On a folding drone, each arm's end comes to rest beside the next arm's hinge. A support is needed there, so that the motor doesn't shake the folded arm on a rough road.

Take x along the hinge's own arm, y sideways from its axis and z up. The hinge offers a flat face at y = 23, from x = −3.7 to 7.7 and z = −20.5 to 20.5, with M3 threads at x = 2, z = ±11.5. A moulding mark may stand 0.5 mm proud of the face at z = 0.

The folded tube, 35 mm in diameter, ends with its centre at x = −0.6, y = 61, z = 0, and comes in at 45°. The motor mount clamps round this end and runs on to a rotor 45 mm past it. It reaches about 3 mm below the tube and swings in level. Bumps press it down with 50 N. Expect sun, rain and spray. Yearly need: 12,000.

The mount arrives level and has to be carried from below, so the part is an angle: a plate on the hinge's face and a tongue under the mount. The tongue's top starts at z = −20.5, 3 mm below the tube's underside, and its tip at y = 55 reaches under the mount just beyond the tube's end.

It is moulded in PA6-GF30. The tongue is 11.2 mm wide and 5.4 mm thick. With 50 N at the tip, 27 mm from the plate, it sees 1,350 / 54 = 25 MPa. A sloped blend fills the inside corner, where the bending is greatest.

The plate is 5 mm thick and has two 3.4 mm holes for M3 screws. A groove 0.7 mm deep across its back clears the moulding mark, so that the plate sits flat. A small pocket in the back cores out the thick corner behind the tongue. The tongue points along the mould's pull, so no slide is needed.

The part in FreeCAD (millimetres):

```python
"""Arm catch."""

from math import cos, radians, sin, tan

import FreeCAD as App
import Part
from FreeCAD import Vector

DRAFT = 0.6  # degrees, on the outer walls of plate and tongue; the screw holes are straight
CLEAR_M3 = 3.4
BLOCK_X = (-3.7, 7.7)
BLOCK_Y = 23
BLOCK_Z = 20.5
CATCH_SCREW_Z, CATCH_T, CATCH_REACH, CATCH_DROP, CATCH_BLEND = 11.5, 5, 55, 26, 2.5
CATCH_RELIEF, CATCH_CORE = (7, 0.7), (6, 2)  # in its back: over the hinge's moulding mark, and into the corner behind the tongue
X = Vector(1, 0, 0)
Y = Vector(0, 1, 0)


def slope(angle):
    return tan(radians(angle))


def shape(x, points):
    """A face across X, from its (y, z) points."""
    corners = [Vector(x, y, z) for y, z in points]
    return Part.Face(Part.makePolygon(corners + corners[:1]))


def panel(y, xs, zs, corner):
    """The outline of a rectangle across Y with round corners."""
    (x0, x1), (z0, z1) = xs, zs
    centres = [
        (x1 - corner, z0 + corner, -90),
        (x1 - corner, z1 - corner, 0),
        (x0 + corner, z1 - corner, 90),
        (x0 + corner, z0 + corner, 180),
    ]
    arcs = []
    for x, z, start in centres:
        arcs.append([
            Vector(x + corner * cos(radians(a)), y, z + corner * sin(radians(a)))
            for a in (start, start + 45, start + 90)
        ])
    edges = []
    for i, arc in enumerate(arcs):
        edges.append(Part.Arc(*arc).toShape())
        edges.append(Part.LineSegment(arc[2], arcs[(i + 1) % 4][0]).toShape())
    return Part.Wire(edges)


def both(size):
    return -size, size


def rise(y, xs, zs, corner, length, draft=DRAFT):
    """A wall or pocket along Y that narrows by its draft on the way."""
    inset = length * slope(draft)
    foot = panel(y, xs, zs, corner)
    top = panel(
        y + length,
        (xs[0] + inset, xs[1] - inset),
        (zs[0] + inset, zs[1] - inset),
        corner - inset,
    )
    return Part.makeLoft([foot, top], True, True)


def catch_core():
    x, z, (width, height) = sum(BLOCK_X) / 2, CATCH_T / 2 + 0.5 - CATCH_DROP, CATCH_CORE
    return rise(BLOCK_Y, (x - width / 2, x + width / 2), (z - height / 2, z + height / 2), 0.8, CATCH_T, 2)


# The neighbouring arm's motor mount, which the buyer fits, lies on its tongue when folded
plate = rise(BLOCK_Y, BLOCK_X, (-CATCH_DROP, BLOCK_Z - 0.3), 1, CATCH_T)
tongue = rise(
    BLOCK_Y + 1,
    (BLOCK_X[0] + 0.1, BLOCK_X[1] - 0.1),
    (0.1 - CATCH_DROP, CATCH_T + 0.5 - CATCH_DROP),
    1,
    CATCH_REACH - BLOCK_Y - 1,
)
tip = [e for e in tongue.Edges if e.CenterOfMass.y > CATCH_REACH - 0.01]
tongue = tongue.makeChamfer(0.5, tip)

y, z = BLOCK_Y + CATCH_T, CATCH_T + 0.4 - CATCH_DROP
blend = [(y - 1, z - 1), (y + CATCH_BLEND + 1, z - 1), (y - 1, z + CATCH_BLEND + 1)]
blend = shape(BLOCK_X[0] + 1.2, blend).extrude(X * (BLOCK_X[1] - BLOCK_X[0] - 2.4))
part = plate.fuse(tongue).fuse(blend).removeSplitter()

half, depth = CATCH_RELIEF[0] / 2, CATCH_RELIEF[1]
top = half - depth * slope(20)
relief = [(BLOCK_Y, -half), (BLOCK_Y + depth, -top), (BLOCK_Y + depth, top), (BLOCK_Y, half)]
part = part.cut(shape(-CATCH_DROP, relief).extrude(X * (2 * CATCH_DROP)))
part = part.cut(catch_core())
for z in both(CATCH_SCREW_Z):
    part = part.cut(Part.makeCylinder(CLEAR_M3 / 2, CATCH_T, Vector(sum(BLOCK_X) / 2, BLOCK_Y, z), Y))

result = part.removeSplitter()
Part.show(result)
```
